Design the support for one end of a small radio tray in the rear fuselage of a drone. Two carbon tubes, 10 mm in diameter, run fore and aft 82 mm apart, and the part bridges them; it has to be threaded on from their rear ends. From the midpoint between the tube axes, the tray's flat underside lies 7.5 mm up. Two M4 screws come down through it, 28 mm to either side, into inserts 5 mm in diameter and 8 mm long. The tray comes out for service, so the threads are used repeatedly. The load is light: a 3 mm plywood tray with an 85 g radio, shared by two such supports. 480 a year.

With so little load, the part is sized by what it has to surround. A 15 mm high bar with round ends leaves 2.4 mm of wall round each 10.2 mm tube hole, and its flat top is exactly the tray's seat. The holes are closed rings, which keep the bar upright while the glue sets and cannot peel off the tubes.

The bar is 11 mm deep, so 3 mm remains on each side of the 5 mm insert holes. These go right through from top to bottom, so a screw that is a little long does not jack against a floor. Metal inserts spare the plastic when the tray is taken out often.

Between the screws I cut a 44 x 9 mm slot, since the middle carries almost nothing; 3 mm stays above and below it.

I sinter it from PA12. Holes in two directions and a slot would need side cores in a mould, and the powder leaves freely through all of them.

The part in OpenSCAD (millimetres):

```openscad
// Tray bearer. Bridges the longerons under the radio tray.

$fn = 96;

PLAY = 0.2;  // of the tubes in their holes
LONGERON_X = 41;
TIE = [10, 1];
RADIO_TRAY_X = 28;
RING = TIE[0] + 5;  // outside diameter round each tube, and the bar's height
THICKNESS = 11;
eps = 0.01;

module paired(x) {
    for (s = [1, -1]) translate([s * x, 0]) children();
}

module slot(overall, height) {
    hull() paired((overall - height) / 2) circle(d = height);
}

difference() {
    rotate([90, 0, 0])
        linear_extrude(THICKNESS, center = true)
            difference() {
                slot(2 * LONGERON_X + RING, RING);
                slot(2 * RADIO_TRAY_X - 12, RING - 6);
                paired(LONGERON_X) circle(d = TIE[0] + PLAY);
            }
    paired(RADIO_TRAY_X)
        cylinder(r = 2.5, h = RING + 2 * eps, center = true);
}
```
